The swing of a spraying arm needs a hard limit at 145° to each side of its middle position, at the back of an 80 mm square gearbox. On the output shaft turns a 5 mm thick cam of 23 mm radius, with a lug 20° wide that reaches 33 mm radius and points straight up at mid-swing; the gearbox takes four M5 screws on an 80 mm circle at 45°, and a flat sensor that sees the lug fixes with two M3 screws, 12 mm apart, 45 mm above the shaft. The drive can push with 20 N m, there is room for 72 mm above the shaft and 64 mm below, the space is damp but closed, and we build 200 a year.

The stop lies in the plane of the cam, so a flat plate of the same 5 mm thickness meets the lug over its full width. It is laser-cut from aluminium 6061-T6.

A 48 mm hole clears the cam by 1 mm, and a 34 mm radius relief clears the lug. The relief leaves a tooth 50° wide at the bottom. The lug therefore stops at 180 − 25 − 10 = 145° on each side, and one tooth serves both directions.

At 20 N m the lug presses at a mean radius of 28.5 mm with 700 N. Over 9 x 5 mm that is 16 MPa, so aluminium is strong enough.

The plate shares the gearbox's four M5 screws, with 5.5 mm holes, and needs no fixings of its own. It is 82 mm wide and reaches 40 mm below the shaft and 54 mm above it, where two tapped M3 holes carry the sensor over the lug's mid-swing position.

The model, in FreeCAD:

```python
"""Stop plate. The shaft's axis is x = y = 0, -X is up, and the face on the gearbox is z = 0."""

import math
import FreeCAD as App
import Part
from FreeCAD import Vector

HEAVY = 5
CLEAR = {3: 3.4, 4: 4.5, 5: 5.5, 6: 6.6, 8: 9}
SWING = 140
OVERRUN = 5
FLANGE_BOLT_R = 40
REDUCER_W = 80
CAM_R, LUG_R, LUG_HALF, STOP_TOP, HOME_R, HOME_PITCH = 23, 33, 10, 54, 45, 12


def polar(radius, angle):
    return Vector(radius * math.cos(math.radians(angle)), radius * math.sin(math.radians(angle)), 0)


def circle_of(radius, count, start=45):
    return [polar(radius, start + 360 * k / count) for k in range(count)]


FLANGE_BOLTS = circle_of(FLANGE_BOLT_R, 4)
HOME_BOLTS = [Vector(-HOME_R, a * HOME_PITCH / 2, 0) for a in (-1, 1)]


def holes(d, at):
    """Round holes through the plate."""
    return [Part.makeCylinder(d / 2, HEAVY, p) for p in at]


free, half = SWING + OVERRUN + LUG_HALF, REDUCER_W / 2

plate = Part.makeBox(half + STOP_TOP, REDUCER_W + 2, HEAVY, Vector(-STOP_TOP, -half - 1, 0))
corners = [e for e in plate.Edges if abs(e.CenterOfMass.z - HEAVY / 2) < 1e-6]
plate = plate.makeFillet(HEAVY, corners)

outer_start, outer_end = polar(LUG_R + 1, 180 - free), polar(LUG_R + 1, 180 + free)
inner_start, inner_end = polar(CAM_R + 1, 180 + free), polar(CAM_R + 1, 180 - free)
opening = Part.Wire([
    Part.Arc(outer_start, Vector(-LUG_R - 1, 0, 0), outer_end).toShape(),
    Part.LineSegment(outer_end, inner_start).toShape(),
    Part.Arc(inner_start, Vector(CAM_R + 1, 0, 0), inner_end).toShape(),
    Part.LineSegment(inner_end, outer_start).toShape(),
])
plate = plate.cut(Part.Face(opening).extrude(Vector(0, 0, HEAVY)))
plate = plate.cut(holes(CLEAR[5], FLANGE_BOLTS) + holes(3, HOME_BOLTS))

result = plate
Part.show(result)
```
